Motor and hand torque enter a spring lock through this wheel, up to 2.5 N m at about 50 rpm. It turns freely on a 4.96 mm shaft, resting on a collar at height 0 and kept down by a plate at 11.4 mm. It is driven at 2.3 : 1 by a 20-tooth pinion of module 0.6, on an axis 19.8 mm away, whose teeth always cover 0 to 3 mm. On that same axis a wheel 28.8 mm across turns above 3.6 mm. Below lies a fixed drum with its top at -0.3 mm. In it a coil spring of 1.4 mm wire has two inward ends, 120° apart, at -8.8 and -0.9 mm, reaching from the coil in to 5 mm radius. The wheel must push either end from between them, clear of a 9.2 mm hub, an 8.1 mm coil radius and a floor at -9.5 mm. Greased; 5,000 a year.

Three jobs share one axis here: gear, spacer and spring driver. Sintering forms them together, since every wall is parallel to the shaft.

The ratio gives 46 teeth. The face is 3 mm wide, which leaves 0.6 mm under the large wheel next door. That wheel comes within 5.4 mm of this axis, so the hub above the teeth is held to 4.6 mm radius. It rises to 11.2 mm, 0.2 mm under the plate, and gives the 5.04 mm bore a long bearing.

The finger hangs down to -9.3 mm, far enough to catch the lower spring end. It is an arc between 4.8 and 7.4 mm radius, clear of hub and coil. It spans 110° less half a wire at each side, so it fits between the spring ends with about 10° of play. Pushing the lower end with 400 N bends its root to about 300 MPa, so the root is the weak spot to test. Its corners are rounded to 0.7 mm.

CAD program (CadQuery, mm):

```python
"""Lock wheel. The brief's height 0 is z = 36.6 here."""

from math import acos, cos, degrees, pi, radians, sin, tan
import cadquery as cq

PLAY = 0.04
LOCK_MESH = (0.6, 20, 46)
THINNING = 0.06
LOCK_Z = (36.6, 39.6, 47.8)
DRUM_Z = (27.5, 36.3)
LOCK_WIRE = 1.4
LOCK_HUB = 9.2
CLAW_R = 7.4
FINGER = 110
CLUTCH_END_D = 5


def polar(r, angle):
    return (r * cos(radians(angle)), r * sin(radians(angle)))


def rounds(d, z0, z1):
    """Round boss or hole, d across, from z0 to z1."""
    return cq.Workplane("XY", origin=(0, 0, z0)).circle(d / 2).extrude(z1 - z0)


def gear(module, teeth, z0, z1):
    """Involute gear, 20 degrees, with a tooth toward +x."""
    pitch, base = module * teeth / 2, module * teeth / 2 * cos(radians(20))
    root, tip = pitch - 1.25 * module, pitch + module
    involute = lambda r: tan(acos(base / r)) - acos(base / r)
    half = lambda r: degrees((pi / 2 - THINNING) / teeth + involute(pitch) - involute(r))
    low = max(base, root + 0.28 * module)
    radii = [low + (tip - low) * f for f in (0, 0.12, 0.35, 0.65, 1)]
    step = 360 / teeth
    outline = cq.Workplane("XY", origin=(0, 0, z0)).moveTo(*polar(low, -half(low)))
    for k in range(teeth):
        a = step * k
        rise = [polar(r, a - half(r)) for r in radii]
        fall = [polar(r, a + half(r)) for r in radii[::-1]]
        outline = (
            outline.spline(rise[1:], includeCurrent=True)
            .threePointArc(polar(tip, a), fall[0])
            .spline(fall[1:], includeCurrent=True)
            .threePointArc(polar(root, a + step / 2), polar(low, a + step - half(low)))
        )
    return outline.close().extrude(z1 - z0)


def finger(z0, z1):
    """Ring sector, set back by half the wire on both sides, with rounded corners."""
    corner = polar(LOCK_WIRE / 2 / sin(radians(FINGER / 2)), -FINGER / 2)
    wedge = (
        cq.Workplane("XY", origin=(*corner, z0))
        .polyline([(0, 0), polar(20, -FINGER), polar(20, -FINGER / 2), polar(20, 0)])
        .close()
        .extrude(z1 - z0)
    )
    return (
        cq.Workplane("XY", origin=(0, 0, z0))
        .circle(CLAW_R)
        .circle(LOCK_HUB / 2 + 0.2)
        .extrude(z1 - z0)
        .intersect(wedge)
        .edges("|Z")
        .fillet(0.7)
    )


result = (
    gear(LOCK_MESH[0], LOCK_MESH[2], *LOCK_Z[:2])
    .union(rounds(LOCK_HUB, *LOCK_Z[1:]))
    .union(finger(DRUM_Z[0] - 0.2, LOCK_Z[0]))
    .cut(rounds(CLUTCH_END_D + PLAY, *LOCK_Z[::2]))
)
```
